A robot cleaner's left wheel hangs on a swinging arm that also houses its gears.

Datum: wheel axle; x rearward, y up, z outboard. All in mm.
- Tyre: radius 34.5, z −18.7 to −0.7.
- Pivot: 3 mm pin at (−60, −7.5), between lugs at z −15.2 and 10.5; bronze bushes 5 across, 4 long. Swing 24 degrees.
- Motor: can 24.4 across, inboard, at (−49.2, 11.3); two M3 screws 17 apart.
- Gears on knurled 2 mm steel pins at (−34.8, 8.0) and (−18.4, 4.3); largest radii 12.3 and 13.6. Axle gear radius 15.2.
- Axle bush: 10 across, 12 long, from z −2.7.
- A separate cover closes the gears at z 13.8, with 2.2 mm screws.
- Spring: 9 N rearward at (−59, 31), z 8.
- Upper stop: a rib at y 22.3, above x −1.5, z 1 to 3.6.
- Peak wheel torque 0.55 N·m; hair and dust.
- 100,000 a year.

The tyre takes the inboard side, so I make the arm a shallow box outboard of it. The axle's bush needs a short boss inboard; the motor's sleeve and the pivot tube reach further, ahead of the tread. The sleeve clears the tyre by 50.4 − 14 − 34.5 = 1.9 mm.

ABS moulds accurately, which holds the gear centres. It bears little lasting strain, though, so the pin holes are 1.98 mm and the pins' knurls do the holding, over at least 3 mm of depth.

The pivot tube is 25.3 mm long with a bush at each end, so side loads on the wheel cannot rock it far. A rib ties it to the motor's sleeve. The bushes' seats have only 0.25 degrees of draft: they are 4.95 mm at their inner ends and open to 4.98 mm at the mouth. That strains the ABS by 0.05 / 4.95 = 1%, which it bears. With the 0.6 degrees used elsewhere they would taper to 4.9 mm, and strain it by 0.1 / 4.9 = 2%.

The floor is 1.8 mm thick and the side wall 1.6. Three screw posts stand outside the gears, and two do a second job: the one on the horn takes the spring, and the one above the axle meets the upper stop.

The side wall leans outward toward z 13.8. Over the horn's plate, the tool half that forms the plate's upper face would catch under such a wall by 12 × tan 0.6° = 0.13 mm, so there the wall leans inward instead: it is 0.3 mm thicker at its foot and 0.05 mm at z 13.8. The short stretch above the pivot's rib does the same, with 0.12 mm at its foot. The ends of both stretches slope by 3.2 degrees, so that the tool's halves shut on each other without rubbing.

The model, in FreeCAD:

```python
"""Left arm. The swinging gear case; z points outboard."""

import FreeCAD as App
import Part
from FreeCAD import Vector
from math import acos, atan2, cos, degrees, hypot, radians, sin, tan

DRAFT = 0.6
SHUT_DRAFT = 3.2  # of edges along which the halves of a mould shut on each other
CASE_WALL = 1.8
THIN_WALL = 1.6
THIN_CORNER_R = 0.8
ROOT_R = 0.5
PILOT = {1.7: 1.35, 2.2: 1.75, 2.9: 2.3}  # cored holes for the thread-forming screws
CLEAR = {1.7: 1.9, 2: 2.2, 2.2: 2.5, 2.5: 2.7, 2.9: 3.2, 3: 3.2}
BOSS = {2.2: 5, 2.9: 6}


def polar(r, angle, about=(0, 0)):
    return about[0] + r * cos(radians(angle)), about[1] + r * sin(radians(angle))


PIN_D = 2
KNURL_FIT = PIN_D - 0.02  # the arms are ABS, which bears only 1% of strain: their pins hold by a knurl
ARM_PINS = (0.6, 2.2)
WHEEL_STAGES = ((0.5, 11, 48), (0.6, 12, 44), (0.7, 12, 42))


def reach(stages):
    """From the first axis of these stages to the last."""
    return sum(m * (a + b) / 2 for m, a, b in stages)


ARM_DEPTH = 13.8
ARM_LINE = 167
ARM_END_R = 17.2
ARM_MOTOR_R = 15
PIVOT = (-60, -7.5)
PIVOT_D = 3
NOSE_W = 10.3
PIVOT_BUSH = (5, 4)
HORN, STOP_EAR, LOW_EAR = (-59, 31), (-1.5, 19.8), (-23.5, -13.7)
ARM_AXES = [polar(reach(WHEEL_STAGES[k:]), ARM_LINE) for k in range(4)]  # motor, two clusters, axle
SLEEVE_R = 14
SLEEVE_L = 15
AXLE_D = 8
BUSH_Z = -2.7


def hull(circles, z, inset=0):
    """A belt line round circles (x, y, r), given anticlockwise."""
    pairs = list(zip(circles, [*circles[1:], circles[0]]))
    leave = [degrees(atan2(b[1] - a[1], b[0] - a[0]) - acos((a[2] - b[2]) / hypot(b[0] - a[0], b[1] - a[1]))) for a, b in pairs]
    edges = []
    for k, (a, b) in enumerate(pairs):
        turn = (leave[k] - leave[k - 1]) % 360
        edges.append(Part.makeCircle(a[2] - inset, Vector(a[0], a[1], z), Vector(0, 0, 1), leave[k] - turn, leave[k]))
        edges.append(Part.makeLine(Vector(*polar(a[2] - inset, leave[k], a), z), Vector(*polar(b[2] - inset, leave[k], b), z)))
    return Part.Wire(edges)


def prism(outline, z0, z1, draft=DRAFT):
    """The hull of the outline's circles at z0, narrowing by the draft toward z1."""
    inset = abs(z1 - z0) * tan(radians(draft))
    return Part.makeLoft([hull(outline, z0), hull(outline, z1, inset)], True, True)


def boss(spots, d, root, tip, draft=DRAFT):
    """Round posts, d across at the tip."""
    height = abs(tip - root)
    wide = d / 2 + height * tan(radians(draft)) * (height > 3)
    posts = []
    for spot in spots:
        base = Vector(*spot, min(root, tip))
        if wide == d / 2:
            posts.append(Part.makeCylinder(d / 2, height, base))
        else:
            posts.append(Part.makeCone(*((wide, d / 2) if tip > root else (d / 2, wide)), height, base))
    return posts


def bore(spots, d, z0, z1):
    return boss(spots, d, z0, z1, 0)


def cored(spots, d, mouth, end):
    """Drafted holes, d across at their inner end."""
    return boss(spots, d, mouth, end)


def pilot(spots, size, mouth, end):
    """Drafted holes for thread-forming screws, of the nominal size 3 mm in."""
    return boss(spots, PILOT[size] - 2 * (abs(end - mouth) - 3) * tan(radians(DRAFT)), mouth, end)


def lead_in(spots, d, mouth, way, size=0.3):
    """Chamfers the mouths of holes that run from there up (way 1) or down (-1)."""
    return [Part.makeCone(d / 2 + size, d / 2 - 0.1, size + 0.1, Vector(*spot, mouth), Vector(0, 0, way)) for spot in spots]


def inside_corners(part, where):
    """The edges at which two faces meet in a hollow, of those whose middles lie where asked."""
    corners = []
    for edge in part.Edges:
        middle = edge.valueAt(edge.getParameterByLength(edge.Length / 2))
        if not where(*(round(v, 2) for v in middle)):
            continue
        faces = part.ancestorsOfType(edge, Part.Face)
        if len(faces) == 2:
            a, b = [face.normalAt(*face.Surface.parameter(middle)) for face in faces]
            # Across a hollow edge, a step out of one face and into the other stays in the solid
            if a.cross(b).Length > 0.5 and part.isInside(middle + (a - b) * 0.01, 1e-6, False):
                corners.append(edge)
    return corners


O = [(0, 0)]


def motor_screws(at, line, pitch):
    return [polar(pitch / 2, line + way, at) for way in (90, -90)]


def arm_outline(inset=0):
    return [(0, 0, ARM_END_R - inset), (*ARM_AXES[0], ARM_MOTOR_R - inset)]


def horn_outline():
    return [(*HORN, BOSS[2.2] / 2 + 1), (*ARM_AXES[0], 10)]


ARM_SCREWS = [HORN, STOP_EAR, LOW_EAR]
WHEEL_MOTOR_SCREWS = motor_screws(ARM_AXES[0], ARM_LINE, 17)

motor, first, second, _ = ARM_AXES
part = prism(arm_outline(), ARM_DEPTH, 0)
for added in (
    prism(horn_outline(), 0, CASE_WALL, draft=0),
    boss([HORN], BOSS[2.2] - 0.15, 0, ARM_DEPTH),
    boss([STOP_EAR, LOW_EAR], BOSS[2.2] - 0.05, ARM_DEPTH, 0),
    boss([PIVOT], PIVOT_BUSH[0] + 3, NOSE_W, -SLEEVE_L),
    prism([(*PIVOT, 1.5), (*motor, 3)], NOSE_W, 0.5 - SLEEVE_L),
    boss([motor], 2 * SLEEVE_R - 0.3, 0, -SLEEVE_L),
):
    part = part.fuse(added).removeSplitter()

cavity = prism(arm_outline(THIN_WALL), ARM_DEPTH, CASE_WALL)
cavity = cavity.makeFillet(THIN_CORNER_R, [e for e in cavity.Edges if e.CenterOfMass.z < CASE_WALL + 0.01])
part = part.cut(cavity)

for added in (boss(O, AXLE_D + 5.4, 0.5, BUSH_Z), boss(O, AXLE_D + 5.4, 0, 5)):
    part = part.fuse(added).removeSplitter()
part = part.Solids[0]
part = part.makeFillet(ROOT_R, inside_corners(
    part, lambda x, y, z: hypot(x, y) < AXLE_D or x < first[0] and z < NOSE_W / 2 + 1 and z != CASE_WALL))

# Above the horn's plate and the pivot's rib the wall leans inward, to free the tool half that forms their upper faces
for foot, stretch in ((CASE_WALL, [(*HORN, BOSS[2.2] / 2 + 2), (*motor, 11)]), (NOSE_W, [(*PIVOT, 2.5), (*motor, 4)])):
    wall = prism(arm_outline(-0.05 - (ARM_DEPTH - foot) * tan(radians(DRAFT))), foot, ARM_DEPTH)
    wall = wall.cut(prism(arm_outline(1), 0, ARM_DEPTH + 1, 0))
    wall = wall.common(prism(stretch, ARM_DEPTH, foot, SHUT_DRAFT))
    part = part.fuse(wall).removeSplitter()

part = part.cut(cored([motor], 24.6, -SLEEVE_L, 0))
for mouth in (BUSH_Z, 5):
    part = part.cut(cored(O, AXLE_D + 1.9, mouth, 1))
for axis, foot, d, top in zip((first, second), ARM_PINS, (4.6, 5), (3.6, 5.4)):
    part = part.fuse(boss([axis], d, CASE_WALL - 1, top)).removeSplitter()
    part = part.cut(bore([axis], KNURL_FIT, foot, top))
    part = part.cut(lead_in([axis], KNURL_FIT, top, -1, 0.2))
part = part.cut(bore([motor], 6.4, 0, CASE_WALL))
part = part.cut(bore(WHEEL_MOTOR_SCREWS, CLEAR[3], 0, CASE_WALL))
part = part.cut(pilot(ARM_SCREWS, 2.2, ARM_DEPTH, CASE_WALL))
for mouth, way in ((-SLEEVE_L, 1), (NOSE_W, -1)):
    part = part.cut(boss([PIVOT], PIVOT_BUSH[0] - 0.05, mouth, mouth + way * PIVOT_BUSH[1], 0.25))  # little draft, to strain the ABS by no more than 1%
    part = part.cut(cored([PIVOT], PIVOT_D + 0.5, mouth, 0))
    part = part.cut(lead_in([PIVOT], PIVOT_BUSH[0], mouth, way))

result = part
Part.show(result)
```
